A beam with a castor at each end rocks on a lengthwise pin at the back of a warehouse robot. We need the wall that holds the pin's front end. Heights count from the ground, y from the centre line, positive to the robot's right.

The 25 mm pin lies at y 0, height 125, in a bush of 28 outside and 10 long; the bush's flange, 35 x 1.5, faces the beam, which runs 2 behind the wall. Side walls stand at y ±244, each offering an M6 screw at 155 and a 6 mm dowel at 141. The floor's top is at 34, with screws at y ±45. A tray rests at 164, screwed at y −118 and 216.

The castors turn in floor wells of radius 75 at y ±220. Their mounts rise until they meet stops on the side walls at 130.4. Cables need three ways of 80 x 28 low down. In a hard stop the pin pushes up with 1.5 kN. 300 a year.

The wall must stand on the floor between the castors yet reach the side walls above them. That gives a T shape in 12 mm S355, laser-cut and milled to a length of 488.

The leg ends at y ±141, 4 short of the wells. The arms' underside is at 132.4, 2 above the side walls' stops, so a rising castor mount never strikes this wall. Each arm is 31.6 high. Half the 1.5 kN acts 103 from the leg: 750 x 103/(12 x 31.6²/6) = 39 MPa, which is low for S355.

The bush sits in a 28 bore with a lead-in. A recess 36 across and 1 deep gives its flange a true face, since the plate's two faces are otherwise left as rolled. Three slots at height 60 pass the cables.

Screws enter the plate's edges, so top, foot and ends are tapped M6, and each end has a dowel hole. Two 6.6 holes at y ±180 hold the plate while its ends are milled.

The part in CadQuery (millimetres):

```python
"""Inner cross wall, drawn lying down: x is the robot's y, y is the height above the ground, and z runs from the front face back to the face beside the beam."""

import math
import cadquery as cq

SIDES = (-1, 1)
CLEAR = {3: 3.4, 4: 4.5, 5: 5.5, 6: 6.6, 8: 9, 10: 11}  # clearance holes
LEAD_IN, TAPPED_DEPTH = 0.5, 16  # chamfer of seats; depth of blind M6 holes
FACING = 1  # what is milled off rolled plate where a flange bears on it


def tan(angle):
    return math.tan(math.radians(angle))


FLOOR_Z, FLOOR_T, PLATE = 28, 6, 12
FLOOR_TOP = FLOOR_Z + FLOOR_T
SIDE_T = PLATE - FACING  # the side walls are faced on both sides
FRONT_WALL_Y, PIVOT_STEP = 270, 15  # outer face of the side walls at the robot's front, and how much further in that of the rear ones lies
REAR_WALL_Y = FRONT_WALL_Y - PIVOT_STEP
REAR_INNER_Y = REAR_WALL_Y - SIDE_T
TRAY_Z = 164
BUSH_D = 28
CASTOR_Y = 220
CASTOR_H = 105
ROCKING_WELL = 150
PAD_TOP = CASTOR_H + PLATE
ROCKER_Z = 125
ROCK = 3
FLANGE_SEAT_D = 36
ROCKER_STOP_Z = round(ROCKER_Z + REAR_WALL_Y * tan(ROCK) - (ROCKER_Z - PAD_TOP), 1)
CABLE_WAY = (80, 28)
CROSS_WAYS = [(y, 60) for y in (-90, 0, 90)]
REAR_JOINTS = (155, 141)  # heights of the screw and the dowel in each end
CROSS_FEET = (-45, 45)
REAR_TOOLING_HOLES = [(s * 180, 148) for s in SIDES]
REAR_TRAY_SCREWS = (-118, 216)

inner, leg = REAR_INNER_Y, CASTOR_Y - ROCKING_WELL / 2 - 4
half = [(leg, FLOOR_TOP), (leg, ROCKER_STOP_Z + 2), (inner, ROCKER_STOP_Z + 2), (inner, TRAY_Z)]

# outline, rounded where the legs meet the arms
wall = (
    cq.Workplane("XY")
    .polyline(half + [(-x, y) for x, y in reversed(half)])
    .close()
    .extrude(PLATE)
    .edges("|Z")
    .filter(lambda e: abs(e.Center().x) < leg + 1 and e.Center().y > FLOOR_TOP + 1)
    .fillet(14)
)

# bore for the bush, with the seat of its flange
wall = (
    wall.faces(">Z")
    .workplane(origin=(0, 0, 0))
    .pushPoints([(0, ROCKER_Z)])
    .cboreHole(BUSH_D, FLANGE_SEAT_D, FACING)
    .edges("%CIRCLE")
    .filter(lambda e: abs(e.Center().x) < 1 and round(2 * e.radius(), 2) == BUSH_D)
    .chamfer(LEAD_IN)
)

# tooling holes and cable ways
wall = (
    wall.faces(">Z")
    .workplane(origin=(0, 0, 0))
    .pushPoints(REAR_TOOLING_HOLES)
    .hole(CLEAR[6])
    .pushPoints(CROSS_WAYS)
    .slot2D(*CABLE_WAY)
    .cutThruAll()
)

# On the edge that a tray lies on, at its screws
tray_taps = (
    cq.Workplane("XZ", origin=(0, TRAY_Z, 0))
    .pushPoints([(u, PLATE / 2) for u in REAR_TRAY_SCREWS])
    .circle(3)
    .extrude(TAPPED_DEPTH)
)
# On the edge that a plate stands on, at the floor pan's screws
foot_taps = (
    cq.Workplane("XZ", origin=(0, FLOOR_TOP, 0))
    .pushPoints([(u, PLATE / 2) for u in CROSS_FEET])
    .circle(3)
    .extrude(-TAPPED_DEPTH)
)
wall = wall.cut(tray_taps).cut(foot_taps)

# On both end faces of a cross member, at its screws and its dowel
for s in SIDES:
    end_taps = (
        cq.Workplane("YZ", origin=(s * inner, 0, 0))
        .pushPoints([(z, PLATE / 2) for z in REAR_JOINTS])
        .circle(3)
        .extrude(-s * TAPPED_DEPTH)
    )
    wall = wall.cut(end_taps)

result = wall
```
